Requirement: a hub that passes holding torque from a motor's brake disc to the shaft while the disc floats lengthwise. Holding torque reaches 4.2 N m, at standstill; the motor runs at up to 6,000 rpm with the disc free.

Datum: the hub's front face, on a shaft shoulder 14 mm across, z rearward.

- Shaft seat: 11.98 mm diameter, with a 4 x 4 x 8 mm round-ended key centred at z 5, standing 1.5 mm out of a 12 mm circle.
- A circlip holds the hub from the rear; its groove starts at z 10.
- Disc: phenolic, its toothed core between z -0.4 and 3.0; bore 20.2 mm with twelve slots 3.2 mm wide out to 24.2 mm. It moves 0.2 mm forward when freed.
- The armature's rear face is at z -0.7, and its hole is only 16.5 mm.
- A fixed plate with a 28 mm hole surrounds the hub from z 3.3 to 6.2.
- Some dry friction dust. 30,000 a year.

Teeth, bore and keyway all run along the axis, so the hub is pressed from steel powder and sintered. Only the bore is then ground.

Twelve teeth, 3 mm wide between 20 and 24 mm diameter, leave 0.1 mm of play all round in the disc. At 4.2 N m each tooth carries 4,200 / 11 / 12 = 32 N. Over 1.4 x 3 mm of flat flank that is about 8 MPa on the phenolic, the softer partner.

The hub is 10 mm long and fills the space between shoulder and circlip. Its front face stays 0.7 mm behind the armature, whose hole it could not enter.

The keyway is cut 1.8 mm beyond the bore, which leaves 0.3 mm over the key. It lies under a tooth, so the thinnest wall, at its corners, is still about 1.9 mm. The chamfered rear edge of the teeth leads the disc on.

CAD program (build123d, mm):

```python
"""Brake hub."""

from build123d import *

LEAD_IN = 0.3
SPLINES = 12
SPLINE_ROOT = 20
SPLINE_TIP = 24
SPLINE_W = 3
HUB_L = 10
HUB_BORE = 12
KEY_W = 4
KEYWAY_RISE = 1.8


def half_section(*points):
    """A sketch to revolve about z, through (radius, z) or (radius, z, fillet)."""
    with BuildSketch(Plane.XZ) as sketch:
        Polygon(*[p[:2] for p in points], align=None)
        for r, z, radius in (p for p in points if len(p) == 3):
            fillet(sketch.vertices().sort_by_distance((r, z, 0))[0], radius)
    return sketch.sketch


def spline(play):
    """The straight-sided teeth between the brake's hub and its disc."""
    with BuildSketch() as sketch:
        Circle(SPLINE_ROOT / 2 + play)
        with PolarLocations(SPLINE_TIP / 2 + play - 1.5, SPLINES):
            RectangleRounded(3, SPLINE_W + 2 * play, 0.5)
    return sketch.sketch


with BuildPart() as part:
    extrude(spline(0), HUB_L)
    chamfer(part.edges().group_by(Axis.Z)[-1], LEAD_IN)
    revolve(half_section((0, 0), (HUB_BORE / 2 + LEAD_IN, 0), (HUB_BORE / 2, LEAD_IN), (HUB_BORE / 2, HUB_L), (0, HUB_L)), Axis.Z, mode=Mode.SUBTRACT)
    with BuildSketch():
        Rectangle(HUB_BORE / 2 + KEYWAY_RISE, KEY_W + 0.02, align=(Align.MIN, Align.CENTER))
    extrude(amount=HUB_L, mode=Mode.SUBTRACT)

result = part.part
```
